- Closes a cooler's upward water flange during its pressure test, and connects the test pipework.
- The flange below is 100 mm square and 18 mm thick, with a raised face 80 mm in diameter. An O-ring sits in it, in a groove 66.2 mm outside and 56.2 mm inside.
- Four M12 x 50 bolts with 10.8 mm nuts, on a 100 mm circle at the corners.
- A standard 1/2 inch taper-threaded riser screws in on the centre, 13 mm deep, and must not reach the flange.
- Test pressure 10.5 bar for 30 minutes, with water.
- One for each cooler, 60 a year.

Pressure on the O-ring's area pushes up with 1.05 × 3,442 = 3.6 kN, little for four M12 bolts. The thread, not the bending, sets the thickness. The riser takes 13 mm, and an 18 mm plate leaves 5 mm below its end. Together with the 18 mm flange and the nut that uses 46.8 mm, so the 50 mm bolts still reach through.

I saw the plate from 304 stainless flat bar and mill it to 100 mm square, matching the flange. Stainless keeps its seal face free of rust after repeated wetting. The underside is left flat, since the flange below already has the groove and the raised face. The centre is tapped G1/2 right through, and the corners are drilled 13.5 mm. Outer edges get a 0.8 mm chamfer for handling.

CAD program (FreeCAD, mm):

```python
"""Adapter plate."""

import math

import FreeCAD as App
import Part
from FreeCAD import Vector

LEAD_IN = 0.8
FLANGE_W = 100
BOLT_CIRCLE = 100
HOLE_M12 = 13.5
G12 = (20.955, 1.814)
ADAPTER_T = 18


def square_plate(thick):
    """A four-bolt plate with its seal face on z = 0, looking down."""
    plate = Part.makeBox(FLANGE_W, FLANGE_W, thick,
                         Vector(-FLANGE_W / 2, -FLANGE_W / 2, 0))
    edges = [e for e in plate.Edges if e.BoundBox.ZLength < 0.01]
    plate = plate.makeChamfer(LEAD_IN, edges)
    holes = []
    for i in range(4):
        a = math.radians(45 + 90 * i)
        pos = Vector(BOLT_CIRCLE / 2 * math.cos(a), BOLT_CIRCLE / 2 * math.sin(a), -1)
        holes.append(Part.makeCylinder(HOLE_M12 / 2, thick + 2, pos))
    return plate.cut(holes)


plate = square_plate(ADAPTER_T)
plate = plate.cut(Part.makeCylinder(G12[0] / 2, ADAPTER_T + 2, Vector(0, 0, -1)))

result = plate
Part.show(result)
```
